The manifold is the fixed top of a rotary water sampler that works at up to 2,000 m. The datum is its underside on the rotor's axis. A flat rotor turns 1 mm below it. Water comes in at the centre and leaves through one of eight ports on a radius of 95 mm, 45° apart.

On top, the centre and the port at 0° take M8 hose nipples with 16 mm of thread. The other seven take cartridges of 54 mm diameter with 20 mm of M10 thread. Below, each of the nine passages holds a sprung seal that must stay on the rotor: 12 mm across, 8 long, with an O-ring 12.6 mm over its free outside, and a spring 9 mm long when fitted. The housing underneath is 256 mm across, with four M6 screws on a radius of 120 mm, first at 22.5°. One is made a year.

Nine seals have to slide freely and still not leak, so the pockets matter most. I turn a 256 mm disc from acetal, then bore and tap the ports on the mill in one pattern.

Each pocket is 12 mm across and 16 deep. With the 1 mm gap to the rotor that gives exactly the 8 mm seal and 9 mm spring. The spring bears on the shoulder where the pocket narrows to the 4 mm passage. The mouth opens at 20° over 1.5 mm to 13.1 mm, wider than the 12.6 mm O-ring, and its edges are rounded to 0.5 mm so they don't cut it.

The disc is 48 mm thick. An M10 thread 21 mm deep with its drill run-out, and the pocket below, still leave about 4 mm between them. On this port circle neighbouring cartridges stand nearly 19 mm apart.

The model, in FreeCAD:

```python
"""Manifold."""

import math
import FreeCAD as App
import Part
from FreeCAD import Vector

VALVE_D = 256
MANIFOLD = 48
PORT_R = 95
PORTS = 8
VALVE_SCREW_R = 120
VALVE_BORE = 4
CARTRIDGE_THREAD = 20
VALVE_SEAL = (12, 8)
VALVE_POCKET = 16
VALVE_LEAD_IN, VALVE_LEAD_ANGLE, VALVE_LEAD_R = 1.5, 20, 0.5  # ISO 3601-2 lead-in with rounded edges: the mouth is 13.1 across, the O-ring on its seal 12.6
PITCH = {2.5: 0.45, 3: 0.5, 4: 0.7, 5: 0.8, 6: 1, 8: 1.25, 10: 1.5, 12: 1.75, 12.7: 1.27, 16: 2, 19.05: 1.5875, 20: 2.5}
CLEAR = {2.5: 2.9, 3: 3.4, 4: 4.5, 5: 5.5, 6: 6.6, 8: 9, 10: 11, 12: 13.5, 16: 17.5, 20: 22}
NIPPLE_THREAD = 16


def polar(r, angle):
    return r * math.cos(math.radians(angle)), r * math.sin(math.radians(angle))


def circle_of(r, count, start=0):
    return [polar(r, start + k * 360 / count) for k in range(count)]


def core(d):
    """The stock drill for a thread."""
    return round(d - PITCH[d] + 0.001, 1) if d > 3 else round(d - PITCH[d], 2)


def holes(part, points, d, depth, point=False):
    """Holes from the top face into the piece; a blind one ends in the drill's point."""
    for x, y in points:
        part = part.cut(Part.makeCylinder(d / 2, depth, Vector(x, y, MANIFOLD - depth)))
        if point:
            tip = d / 2 / math.tan(math.radians(59))
            part = part.cut(Part.makeCone(0, d / 2, tip, Vector(x, y, MANIFOLD - depth - tip)))
    return part


def tapped(part, points, d, depth):
    """Blind threads, drilled three pitches deeper."""
    part = holes(part, points, core(d), depth + round(3 * PITCH[d]), point=True)
    return holes(part, points, d, depth)


VALVE_SCREWS, VALVE_PORTS = circle_of(VALVE_SCREW_R, 4, 180 / PORTS), circle_of(PORT_R, PORTS)
SEAL_PORTS = [(0, 0), *VALVE_PORTS]
R_MOUTH = VALVE_SEAL[0] / 2 + VALVE_LEAD_IN * math.tan(math.radians(VALVE_LEAD_ANGLE))
MANIFOLD_THREADS = ((8, [(0, 0), VALVE_PORTS[0]], NIPPLE_THREAD + 2), (10, VALVE_PORTS[1:], CARTRIDGE_THREAD + 1))  # inlet and flushing port; sample ports

part = Part.makeCylinder(VALVE_D / 2, MANIFOLD)
part = part.makeChamfer(1, [e for e in part.Edges if abs(e.CenterOfMass.z - MANIFOLD) < 1e-6])
for d, ports, depth in MANIFOLD_THREADS:
    part = tapped(part, ports, d, depth)
    part = holes(part, ports, VALVE_BORE, MANIFOLD)
part = holes(part, VALVE_SCREWS, CLEAR[6], MANIFOLD)
for x, y in SEAL_PORTS:
    part = part.cut(Part.makeCylinder(VALVE_SEAL[0] / 2, VALVE_POCKET, Vector(x, y, VALVE_POCKET), Vector(0, 0, -1)))
    part = part.cut(Part.makeCone(R_MOUTH, VALVE_SEAL[0] / 2, VALVE_LEAD_IN, Vector(x, y, 0)))
lead_edges = [
    e for e in part.Edges
    if isinstance(e.Curve, Part.Circle)
    and VALVE_SEAL[0] / 2 <= round(e.Curve.Radius, 2) < VALVE_SEAL[0]
    and e.Curve.Center.z < VALVE_POCKET / 2
]
part = part.makeFillet(VALVE_LEAD_R, lead_edges)

result = part
Part.show(result)
```
